We need the low crosspiece that joins the two corner legs at each end of a cutting table's welded frame. The legs' facing sides are 1,576 mm apart. A 2 mm end panel lies against the tie's outer face, flush with the legs, and is held by four M4 screws at 200 and 600 mm either side of the middle, at the tie's mid-height.

At one end of the table, two 80 mm square bearers butt against the inner face, 80 mm behind the panel. They sit 300 and 520 mm from the middle, both on the same side, and each brings 200 N from a blower. Indoor workshop, dry. The panel comes off for service. 240 a year.

The tie spans 1,576 and has to meet the panel in front and the bearers 80 behind it, so an 80 mm square tube fills the gap exactly. S235 welds to the legs without preparation.

Strength doesn't set the wall. The two 200 N loads give about 104 N m, which is under 4 MPa in an 80 x 80 x 4 section. The panel's screws do: M4 threads cut straight into a 4 mm wall have between five and six turns, enough for a cover, and save welded nuts.

The tube is sawn square to length. The four holes go through the outer wall only, on its centreline at ±200 and ±600. They are drilled and tapped after welding, because weld shrinkage would otherwise move them off the panel's holes. The pattern is symmetrical, so the same tie fits both ends, with or without bearers.

The model, in CadQuery:

```python
"""End tie."""

import cadquery as cq

SHEET = 2
HALF_W = 930
END_SCREW_Y = (-600, -200, 200, 600)
CROSS_TUBE = (100, 100, 5)
TIE_TUBE = (80, 80, 4)
BATTEN_TUBE = (40, 40, 4)
LEG_W, TIE_W = CROSS_TUBE[0], TIE_TUBE[0]
LEG_Y = HALF_W - SHEET - BATTEN_TUBE[0] - LEG_W / 2
TIE_L = 2 * LEG_Y - LEG_W


def box_tube(section, length):
    """Hollow section along x, about the origin."""
    w, h, wall = section
    outer = cq.Workplane("XY").box(length, w, h).edges("|X").fillet(2 * wall)
    bore = (
        cq.Workplane("XY")
        .box(length, w - 2 * wall, h - 2 * wall)
        .edges("|X")
        .fillet(wall)
    )
    return outer.cut(bore)


screw_holes = (
    cq.Workplane("XZ", origin=(0, -TIE_W / 2, 0))
    .pushPoints([(y, 0) for y in END_SCREW_Y])
    .circle(4 / 2)
    .extrude(-TIE_TUBE[2])
)

result = box_tube(TIE_TUBE, TIE_L).cut(screw_holes)
```
